This pinion takes the turning of a brass gear and passes it to the next wheel in a small greased drive. It turns on a fixed, hardened pin of 1 mm (0/-0.005) between two plates. With the back plate's outer face as z = 0, their inner faces are at z = 0.9 and 9.1. Leave 0.15 mm of end play.

The brass gear is 2.4 mm wide, comes on from below and must stop with its upper face at z = 6.3. Its bore is broached to suit your seat, and will be 0.02 mm smaller. The next wheel has 15 teeth of module 0.3, 20°, unshifted. It lies at z = 8.2 to 8.9, with its axis 3.55 mm away, and turns at 8/15 of your speed. Below it, from z = 6.8, a 3.2 mm pinion turns on that same axis.

Speed is 1,230 rpm; a hard stop brings 16 N mm. We build 100,000 drives yearly, with one each.

Eight teeth at module 0.3 give the ratio. Shifted out by 0.38 module, they are only slightly undercut and fit the 3.55 mm centres. The hard stop puts 16/1.23 = 13 N on a tooth, over only 0.7 mm of contact, so I use 16MnCr5, carbonitrided to 58 HRC.

One hobbing pass cuts both the teeth and the gear's seat. The blank is 3.2 mm from z = 6.3 to 8.9. From 3.9 to 6.3 it is turned down to 2.21 mm, where the same teeth remain as stubs: a spline. The full teeth end at z = 6.3 and form the shoulder.

The hubs are 1.7 mm, under the 1.88 mm root circle, so the hob passes over them. They reach from z = 0.975 to 9.025, which leaves the end play. The bore is sized to 1.02 H7 before hardening, since we can't grind or hone it afterwards.

The model, in CadQuery:

```python
"""First pinion."""

import math
import cadquery as cq

HEIGHT = 10
PLATE = 0.9
LIGHT_PRESS = 0.01  # the seat's excess over SPLINE_D; the brass gear's bore is 0.02 under the seat
END_PLAY = 0.15
BREAK = 0.1
MODULE = 0.3
PRESSURE_ANGLE = 20
BACKLASH = 0.015
PINION_TEETH = 8
PINION_SHIFT = 0.38
PINION_D = 3.2
ROOT_RADIUS = 0.38 * MODULE  # left by the hob


def step(start, distance, angle):
    return start[0] + distance * math.cos(math.radians(angle)), start[1] + distance * math.sin(math.radians(angle))


PIN_D = 1
PINION_BORE = PIN_D + 0.02  # sized and burnished; it runs on the pin
FLOOR, CEILING = PLATE + END_PLAY / 2, HEIGHT - PLATE - END_PLAY / 2
TOP_ROOM = 0.2
WORM_WHEEL_Z, WORM_WHEEL_W = 3.9, 2.4
WHEEL_W = 0.7
SECOND_WHEEL_Z = HEIGHT - PLATE - TOP_ROOM - WHEEL_W
HUB_D = 1.7
SPLINE_D = 2.2
SEAT_D = SPLINE_D + LIGHT_PRESS


def tip_d(teeth, shift=0):
    return MODULE * (teeth + 2 + 2 * shift)


def gear(teeth, shift, height):
    """Involute teeth, the first one on +x."""
    alpha = math.radians(PRESSURE_ANGLE)
    pitch, tip = MODULE * teeth / 2, tip_d(teeth, shift) / 2
    base, root = pitch * math.cos(alpha), tip - 2.25 * MODULE
    thick = MODULE * (math.pi / 2 + 2 * shift * math.tan(alpha)) - BACKLASH
    flank = [base + (tip - base) * (k / 4) ** 1.5 for k in range(5)]

    def half_angle(r):
        roll = math.acos(base / max(r, base))
        return math.degrees(thick / (2 * pitch) + math.tan(alpha) - alpha - math.tan(roll) + roll)

    def at(r, side, middle):
        return step((0, 0), r, middle + side * half_angle(r))

    outline = cq.Workplane("XY").moveTo(*at(root, -1, 0))
    for k in range(teeth):
        middle, gap = 360 * k / teeth, 180 / teeth
        up = [at(r, -1, middle) for r in flank]
        down = [at(r, 1, middle) for r in reversed(flank)]
        outline = (
            outline.lineTo(*up[0])
            .threePointArc(up[1], up[2])
            .threePointArc(up[3], up[4])
            .threePointArc(at(tip, 0, middle), down[0])
            .threePointArc(down[1], down[2])
            .threePointArc(down[3], down[4])
            .lineTo(*at(root, 1, middle))
            .threePointArc(at(root, 0, middle + gap), at(root, -1, middle + 2 * gap))
        )
    return (
        outline.close()
        .extrude(height)
        .edges("|Z")
        .filter(lambda e: math.hypot(e.Center().x, e.Center().y) < root + 1e-4)
        .fillet(ROOT_RADIUS)
    )


WORM_WHEEL_TOP = WORM_WHEEL_Z + WORM_WHEEL_W
PINION_TOP = SECOND_WHEEL_Z + WHEEL_W

# half section of the blank, with its broken edges
blank = (
    cq.Workplane("XZ")
    .polyline(
        [
            (PINION_BORE / 2 + BREAK, FLOOR),
            (HUB_D / 2, FLOOR),
            (HUB_D / 2, WORM_WHEEL_Z),
            (SEAT_D / 2 - BREAK, WORM_WHEEL_Z),
            (SEAT_D / 2, WORM_WHEEL_Z + BREAK),
            (SEAT_D / 2, WORM_WHEEL_TOP),
            (PINION_D / 2, WORM_WHEEL_TOP),
            (PINION_D / 2, PINION_TOP),
            (HUB_D / 2, PINION_TOP),
            (HUB_D / 2, CEILING),
            (PINION_BORE / 2 + BREAK, CEILING),
            (PINION_BORE / 2, CEILING - BREAK),
            (PINION_BORE / 2, FLOOR + BREAK),
        ]
    )
    .close()
    .revolve(360, (0, 0, 0), (0, 1, 0))
)

result = blank.intersect(gear(PINION_TEETH, PINION_SHIFT, HEIGHT))
```
